A robot arm stands on a cabinet whose top is a laser-cut aluminium sheet over a welded steel plate. Neither is machined. The arm needs a true seat between its foot and that sheet.

- The foot's seat is 25 mm above the sheet.
- Foot: flange 270 across with a 196 opening. Eight M12 bolts on a 240 circle, the first at 22.5°, run through into the steel below.
- The sheet is 10 mm thick and the steel 20. The same bolts alone hold the sheet, through 13.5 holes.
- Two 8 mm dowels on the same circle, at 90° and 270°, stand 10 mm proud and fix the foot's place and angle.
- Tilting moment: 1000 N m from any side.
- The arm may be exchanged in the field and must return to its place.
- 120 a year.

What matters is a flat, parallel seat, and turning gives both faces cheaply. So this is a plain ring of 6061, 25 mm thick, then drilled and anodised. The two dowel holes are drilled to 7.8 and reamed to 8 H7 last, on the cabinet.

Its bore is 180, smaller than the foot's 196 opening, so the foot's whole ring is supported. The outside is 280, which leaves a 5 mm ledge round the flange; its top edge is chamfered 1 mm.

The M12 bolts only pass through 13.5 holes. The worst one takes about 4 × 1000 / (8 × 0.24) = 2.1 kN from the tilt, little for an M12, so the ring needs no threads.

The dowels are pressed in until they stand 10 mm proud. They stay in the ring when the arm is lifted off, so the next arm finds the same place on it. The ring itself is held down by the same bolts, with 0.75 mm of play round each, and so is the sheet. If the dowels ended in the ring, either could shift by that much or turn by 0.36° while the bolts are out, which is 11 mm at the arm's reach of 1.7 m. So the dowels are 60 mm long, and pin ring and sheet to the steel: 10 mm proud, 25 in the ring, 10 in the sheet and 15 in the steel. With ring and sheet clamped down, the holes are drilled and reamed through all three in one go, so they line up. The designers of the sheet and the steel plate are asked to add these two 8 H7 holes to their drawings, through the sheet and 15 mm deep in the steel, to be made at assembly.

CAD program (build123d, mm):

```python
"""Robot plate."""

import math
from dataclasses import dataclass
from build123d import *

ADD, CUT = Mode.ADD, Mode.SUBTRACT
CLEAR = {3: 3.4, 4: 4.5, 5: 5.5, 6: 6.6, 8: 9, 10: 11, 12: 13.5}
ROBOT_PLATE_T = 25


@dataclass(frozen=True)
class Circlet:
    """A circle of screws."""
    pcd: float
    count: int
    screw: int
    start: float = 0

    @property
    def points(self):
        return [polar(self.pcd / 2, self.start + k * 360 / self.count) for k in range(self.count)]


def polar(r, degrees):
    return r * math.cos(math.radians(degrees)), r * math.sin(math.radians(degrees))


FOOT_BOLTS = Circlet(240, 8, 12, 22.5)
FOOT_DOWELS = Circlet(240, 2, 8, 90)  # drilled 7.8, then reamed to 8 H7 on the cabinet, together with the sheet and the steel
ROBOT_PLATE_D = 280


def rod(d, z0, z1, mode=ADD):
    """A cylinder along z, at each of the current places."""
    with Locations((0, 0, (z0 + z1) / 2)):
        Cylinder(d / 2, abs(z1 - z0), mode=mode)


def holes(points, d, z0, z1):
    with Locations(*points):
        rod(d, z0, z1, CUT)


def outline(points, plane=Plane.XY):
    with BuildSketch(plane) as sketch:
        with BuildLine():
            Polyline(*points, close=True)
        make_face()
    return sketch.sketch


def half_section(profile):
    """The sketch of a round piece, from its corners as (diameter, z)."""
    return outline([(d / 2, z) for d, z in profile], Plane.XZ)


def broken(*profile):
    """A profile of (diameter, z) in which a corner (diameter, z, size) is chamfered."""
    out = []
    for k, (d, z, *size) in enumerate(profile):
        for near in (profile[k - 1], profile[(k + 1) % len(profile)]) if size else ():
            share = size[0] / math.hypot((near[0] - d) / 2, near[1] - z)
            out.append((d + (near[0] - d) * share, z + (near[1] - z) * share))
        if not size:
            out.append((d, z))
    return out


ROBOT_PLATE_BORE = 180

with BuildPart() as plate:
    revolve(half_section(broken((ROBOT_PLATE_BORE, 0), (ROBOT_PLATE_D, 0), (ROBOT_PLATE_D, ROBOT_PLATE_T, 1), (ROBOT_PLATE_BORE, ROBOT_PLATE_T))), Axis.Z)
    holes(FOOT_BOLTS.points, CLEAR[FOOT_BOLTS.screw], 0, ROBOT_PLATE_T)
    holes(FOOT_DOWELS.points, FOOT_DOWELS.screw, 0, ROBOT_PLATE_T)

result = plate.part
```
